A bolt cutter head has two identical jaws, one turned over, whose edges meet on a centre line. Design the jaw; 40,000 are needed a year.

Datum: the point on the centre line level with the pivots. X runs into the jaw, Y towards the tip.

- Pivot: 13.9 mm shank at (25, 0); the handles swing the jaw 12°.
- Tail: 7/16 inch bolt at (31, −91), in a fork for 11 mm flat tails. The two tail bolts close to 24 mm apart.
- Straps on both faces, 11.1 mm apart, cover Y = −16 to 16.
- A loose 5.9 mm roller at the datum lies half in each jaw; the jaw must carry it along Y.
- Edge: at least 34 mm beyond the straps, 57 HRC wanted, usable with 0.3 mm filed off.
- Load: 80 kN at Y = 22 or 50 kN at Y = 35, balanced by 19.3 kN at the tail.
- Outdoor use, oiled now and then.

The jaw is a lever under 1,760 N m that needs a tough body and a hard edge. I drop forge it in 42CrMo4, temper it to 42 HRC and induction harden only the wedge. That gives 56 HRC, one short of the wish.

The forging parts at mid-thickness, with 7° draft and rounded rims. Its faces are ground to 11 mm. The shank deepens from a 22 mm eye towards the pivot, as the bending moment does. The eye leaves 2 mm to its twin at 24 mm spacing. Shallow pockets save mass and grinding.

Two 30° bevels form the edge, which ends at Y = 54, 38 mm beyond the straps. It starts just under them, so a rod pushed home is still cut.

The roller gets a 6 mm half-round seat. Its lips stand 0.4 mm back, so filed edges meet first, at the tips. A hollow 3.5 mm deep leads tension past the seat, and a 15° heel relief clears the swing. At the hard cut the seat is close to yield, so that needs a test.

The part in FreeCAD (millimetres):

```python
"""Jaw."""

import math
import FreeCAD as App
import Part
from FreeCAD import Vector

JAW_T = 11
PIVOT_X = 25
PIVOT_D = 14
TIP_Y = 54
EYE_X, EYE_Y, EYE_R = 31, -91, 11
EYE_D = 11.5  # takes the handle's 7/16 inch tail bolt
NECK_ANGLE, NECK_R = 50, 8  # where the back leaves the eye
BACK = (44.8, -1)  # where the straight back runs into the nose
CHEEK_R, CHEEK_ANGLE = 45, 38
NOSE_Y = 56.5  # as forged, before the tip is cut flat
SHANK_ANGLE = 9  # inner side of the shank
LUG, CORNER_R = (-4, -1.5), 4  # as forged, with metal all round the roller seat to drill it in
LUG_ROOT_Y, LUG_ROOT_R = -11, 28  # the shank sweeps into the lug
DRAFT, RIM_R = 7, 3
FACE_STOCK, EDGE_STOCK = 1, 2  # forged on and machined off
POCKET_DEPTH = 1.5
POCKET_DRAFT, POCKET_FLOOR_R = 30, 1.5
NOSE_POCKET = [(13.5, 43), (13.5, 21.5), (35, 21.5)]
NOSE_POCKET_ARC, NOSE_POCKET_R = 85, 3
SHANK_POCKET = [(13.7, -17.5), (22.8, -76.3), (32.7, -76.3), (37.5, -17.5)]
SHANK_POCKET_R = 4.5
BEVEL_ANGLE, EDGE_LAND = 30, 0.5  # a 60 degree wedge
BEVEL_W = (JAW_T - EDGE_LAND) / 2 / math.tan(math.radians(BEVEL_ANGLE))
EDGE_END_Y = 13.5  # so far under the straps that a rod pushed against them still lies on the edge
RUNOUT_R = 9.5  # conical end of the bevel, as its cutter leaves it
SEAT_D = 6
THROAT_R, THROAT_DEPTH = 4.5, 3.5  # a hollow between edge and seat, which leads the tension past the seat
THROAT = (THROAT_DEPTH - THROAT_R, EDGE_END_Y - THROAT_R)
LIP_X = 0.4  # the seat's lips are set back, so that only the edges meet
HEEL_ANGLE, HEEL_L = 15, 5  # relief behind the seat, clear at full opening
HEEL = [(LIP_X + h * math.sin(math.radians(HEEL_ANGLE)), -SEAT_D / 2 - h * math.cos(math.radians(HEEL_ANGLE)))
        for h in (0, HEEL_L)]

ORIGIN, Z = Vector(0, 0, 0), Vector(0, 0, 1)


def left(heading):
    """Unit vector to the left of a heading; outlines run counterclockwise, so this points inwards."""
    return Vector(-heading.y, heading.x, 0).normalize()


def round_corner(corner, before, after, radius):
    """Arc (centre, radius) that rounds the corner of two lines; a hollow one has a negative radius."""
    a, b = left(before), left(after)
    return corner + (a + b) * (radius / (1 + a.dot(b))), radius


def round_arc_corner(corner, heading, arc, radius):
    """Arc (centre, radius) that rounds the corner of a line and an arc."""
    centre, arc_radius = arc
    along = Vector(heading).normalize()
    start = corner + left(heading) * radius
    foot = start + along * (centre - start).dot(along)
    reach = math.sqrt((arc_radius - radius) ** 2 - (foot - centre).Length ** 2)
    return min((foot + along * reach, foot - along * reach), key=lambda p: (p - corner).Length), radius


def drafted(arcs, z, height, draft):
    """Drafted solid on a smooth outline, made of arcs (centre, radius) and the tangents between them."""
    inset = height * math.tan(math.radians(draft))

    def slope(arc, angle):
        centre, radius = arc
        out = Vector(math.cos(angle), math.sin(angle), 0)
        return Part.makeLine(centre + out * radius + Vector(0, 0, z),
                             centre + out * (radius - inset) + Vector(0, 0, z + height))

    # direction from the centre to the point where the outline leaves each arc
    following = arcs[1:] + arcs[:1]
    ends = []
    for (c1, r1), (c2, r2) in zip(arcs, following):
        d = c2 - c1
        ends.append(math.atan2(d.y, d.x) - math.acos(round((r1 - r2) / d.Length, 12)))

    faces = []
    for i, (arc, after) in enumerate(zip(arcs, following)):
        centre, radius = arc
        first, last = (ends[i - 1], ends[i]) if radius > 0 else (ends[i], ends[i - 1])
        faces.append(slope(arc, first).revolve(centre, Z, math.degrees(last - first) % 360))
        out = Vector(math.cos(ends[i]), math.sin(ends[i]), 0)
        run = after[0] + out * after[1] - centre - out * radius
        if run.Length > 1e-6:
            faces.append(slope(arc, ends[i]).extrude(run))

    caps = []
    for level in (z, z + height):
        edges = [e for f in faces for e in f.Edges if all(abs(v.Z - level) < 1e-6 for v in e.Vertexes)]
        caps.append(Part.Face(Part.Wire(Part.sortEdges(edges)[0])))
    return Part.makeSolid(Part.makeShell(faces + caps))


def edges_at(shape, z):
    return [e for e in shape.Edges if abs(e.CenterOfMass.z - z) < 0.01]


def jaw_forging():
    """The jaw as it leaves the dies: drafted from mid-thickness, with two pockets in each face."""
    neck, inner = (Vector(EYE_X + EYE_R * math.cos(math.radians(a)), EYE_Y + EYE_R * math.sin(math.radians(a)), 0)
                   for a in (NECK_ANGLE, 180 + SHANK_ANGLE))
    root = Vector(inner.x - (LUG_ROOT_Y - inner.y) * math.tan(math.radians(SHANK_ANGLE)), LUG_ROOT_Y, 0)
    nose = Vector(-EDGE_STOCK, NOSE_Y, 0)
    lug = Vector(LUG[0], LUG[1], 0)
    back = Vector(BACK[0], BACK[1], 0)
    floor = JAW_T / 2 - POCKET_DEPTH

    eye = (Vector(EYE_X, EYE_Y, 0), EYE_R)
    inward = left(back - neck)
    cheek = (back + inward * CHEEK_R, CHEEK_R)
    turn = math.atan2(-inward.y, -inward.x) + math.radians(CHEEK_ANGLE)
    inward = Vector(-math.cos(turn), -math.sin(turn), 0)
    cheek_end = cheek[0] - inward * CHEEK_R
    chord = nose - cheek_end
    crown_r = chord.dot(chord) / (2 * chord.dot(inward))
    crown = (cheek_end + inward * crown_r, crown_r)

    outline = [
        eye,
        round_arc_corner(neck, back - neck, eye, -NECK_R),
        cheek,
        crown,
        round_arc_corner(nose, lug - nose, crown, CORNER_R),
        round_corner(lug, lug - nose, root - lug, CORNER_R),
        round_corner(root, root - lug, inner - root, -LUG_ROOT_R),
    ]
    top = JAW_T / 2 + FACE_STOCK
    forging = drafted(outline, 0, top, DRAFT)
    forging = forging.makeFillet(RIM_R, edges_at(forging, top))

    a, b, c = (Vector(x, y, 0) for x, y in NOSE_POCKET)
    chord = a - c
    rise = math.sqrt(NOSE_POCKET_ARC ** 2 - (chord.Length / 2) ** 2)
    arc = ((a + c) * 0.5 + left(chord) * rise, NOSE_POCKET_ARC)
    nose_pocket = [
        round_arc_corner(a, b - a, arc, NOSE_POCKET_R),
        round_corner(b, b - a, c - b, NOSE_POCKET_R),
        round_arc_corner(c, c - b, arc, NOSE_POCKET_R),
        arc,
    ]
    corners = [Vector(x, y, 0) for x, y in SHANK_POCKET]
    shank_pocket = [
        round_corner(p, p - corners[i - 1], corners[(i + 1) % len(corners)] - p, SHANK_POCKET_R)
        for i, p in enumerate(corners)
    ]
    inset = POCKET_DEPTH * math.tan(math.radians(POCKET_DRAFT))
    pockets = [
        drafted([(centre, radius - inset) for centre, radius in pocket],
                floor, POCKET_DEPTH + 2 * FACE_STOCK, -POCKET_DRAFT)
        for pocket in (nose_pocket, shank_pocket)
    ]
    half = forging.cut(pockets)
    half = half.makeFillet(POCKET_FLOOR_R, edges_at(half, floor))
    return half.fuse(half.mirror(ORIGIN, Z))


def through_cylinder(x, y, radius):
    return Part.makeCylinder(radius, 2 * JAW_T, Vector(x, y, -JAW_T))


# both faces are ground flat, flat tip
ground = Part.makeBox(200, 200, JAW_T, Vector(-100, TIP_Y - 200, -JAW_T / 2))

# edge, throat, heel, roller seat and the two holes
points = [(0, NOSE_Y), (-SEAT_D, NOSE_Y), (-SEAT_D, HEEL[1][1]), HEEL[1], HEEL[0],
          (LIP_X, THROAT[1]), (0, EDGE_END_Y), (0, NOSE_Y)]
profile = Part.makePolygon([Vector(x, y, -JAW_T) for x, y in points])
cutouts = [
    Part.Face(profile).extrude(Vector(0, 0, 2 * JAW_T)),
    through_cylinder(THROAT[0], THROAT[1], THROAT_R),
    through_cylinder(0, 0, SEAT_D / 2),
]
holes = [
    through_cylinder(PIVOT_X, 0, PIVOT_D / 2),
    through_cylinder(EYE_X, EYE_Y, EYE_D / 2),
]

# a bevel from each face
bevel = drafted(
    [(Vector(BEVEL_W - RUNOUT_R, y, 0), RUNOUT_R) for y in (EDGE_END_Y, NOSE_Y)],
    -JAW_T / 2, JAW_T / 2 - EDGE_LAND / 4, 90 - BEVEL_ANGLE)

result = jaw_forging().common(ground)
for tool in cutouts + holes + [bevel, bevel.mirror(ORIGIN, Z)]:
    result = result.cut(tool)
result = result.removeSplitter()
Part.show(result)
```
